- Hangs under the deck's edge of a tracked mower and holds one leg of the tubular rear guard.
- y runs rearward, z up from the ground.
- Deck: underside at z 494; its edge is straight to y 2015.
- Guard leg: lies on the outer face, held by two M8 bolts at (1905, 402) and (1965, 402).
- Accessories: M8 threads at (1800, 452) and (2045, 452).
- Below it runs the track, whose outside falls from z 402 at y 1770 to z 339 at y 1870.
- The hood's rear wall crosses at y 2070, with its lower edge at z 475.
- Backing into a tree: 3.2 kN forward and 380 Nm on the leg's bolts.
- Needed: 300 a year.

Two neighbours set the outline: the track below and the hood above. The front lower edge slopes at 33°, nearly parallel to the track, and stays almost 40 mm off it. Behind y 2020 the upper edge steps down to z 468, so the tail passes 7 mm under the hood's wall and still carries the rear accessory thread.

The weld to the deck is 250 mm long and ends where the deck's corner begins to round. In-plane stress there is only a few MPa. The bolts matter more: 380 Nm over their 60 mm spacing is 6.3 kN each, about 130 MPa of bearing on 8 × 6 mm. So 6 mm of S355 is enough.

The piece is flat and laser-cut. The two guard holes are 9 mm clear; the accessory points are tapped straight into the plate. The rounded lower corners catch less brush. Threads are masked before coating.

CAD program (CadQuery, mm):

```python
"""Skirt."""

import cadquery as cq

CLEAR = {3: 3.4, 6: 6.6, 8: 9, 10: 11, 12: 13.5, 16: 16.5, 20: 20.5}
DECK_Z = 494
SKIRT_T = 6
SKIRT_BOLTS = [(1800, 452), (2045, 452)]
SKIRT_OUTLINE = [(1770, DECK_Z), (1770, 450, 20), (1870, 385, 20), (2040, 385, 40), (2112, 440, 20), (2112, 468, 8), (2020, 468, 8), (2020, DECK_Z)]
HOOP_ZS = (402, 660)
HOOP_START = 1880
HOOP_BOLT_YS = (1905, 1965)


def side(datum, x=0):
    """The upright plane along the machine on which (y, z) are drawn, for a piece whose origin lies at datum."""
    return cq.Workplane("YZ", origin=(x, -datum[0], -datum[1]))


part = (
    side((HOOP_START, DECK_Z))
    .polyline([corner[:2] for corner in SKIRT_OUTLINE])
    .close()
    .pushPoints([(y, HOOP_ZS[0]) for y in HOOP_BOLT_YS])
    .circle(CLEAR[8] / 2)
    .pushPoints(SKIRT_BOLTS)
    .circle(8 / 2)
    .extrude(SKIRT_T / 2, both=True)
)

# The third figure of a corner is its radius
for y, z, radius in [corner for corner in SKIRT_OUTLINE if len(corner) > 2]:
    corner_edge = cq.selectors.NearestToPointSelector((0, y - HOOP_START, z - DECK_Z))
    part = part.edges("|X").edges(corner_edge).fillet(radius)

result = part
```
